Two flat case plates, each 3 mm thick and lying one on the other, have to be held beside a round thigh tube of 25 mm diameter on a walking exoskeleton. Taking the tube's axis as datum, the inner plate's face lies 16 mm out, an M5 bolt passes square through tube and plates and clamps them with a nut, and the spring cases themselves begin 45 mm fore and aft. Two such seats share two cases of about 0.5 kg each, so at a heel strike of 3 g each seat carries about 15 N; eight are wanted a year, for dry indoor use.

The seat has to turn a round tube into a flat face and keep the plates from rocking or twisting on a single bolt. I mill it from acetal, which is tough and does not mark the tube.

Its outer face is 34 x 28 mm, wider than the tube, so the plates rest on a broad flat. The inner side is hollowed to the tube's own 25 mm diameter and reaches 5 mm down from its crown. There the tube is 20 mm wide, which stops the block turning about the bolt. At the crown 3.5 mm of acetal remains, and it is only squeezed. The bolt has a plain 5.5 mm hole. The 15 N is small beside the bolt's clamping force, so no rib or second screw is needed.

The model, in FreeCAD:

```python
"""Saddle."""

import FreeCAD as App
import Part
from FreeCAD import Vector

CLEAR = {3: 3.4, 4: 4.5, 5: 5.5}
TUBE_D = 25
PLATE_X = 16
SADDLE_W = 34
SADDLE_H = 28
SADDLE_GRIP = 5
X = Vector(1, 0, 0)
Z = Vector(0, 0, 1)

width = SADDLE_W
high = SADDLE_H
top = PLATE_X
hole = CLEAR[5]

low = TUBE_D / 2 - SADDLE_GRIP + (2 if width < TUBE_D else 0)
block = Part.makeBox(top - low, width, high, Vector(low, -width / 2, -high / 2))

# The tube's seam is turned to -x, clear of the saddle
tube = Part.makeCylinder(TUBE_D / 2, 120, Z * -60, Z).rotated(Vector(0, 0, 0), Z, 180)
screw = Part.makeCylinder(hole / 2, 120, X * -60, X)

result = block.cut(tube).cut(screw).removeSplitter()
Part.show(result)
```
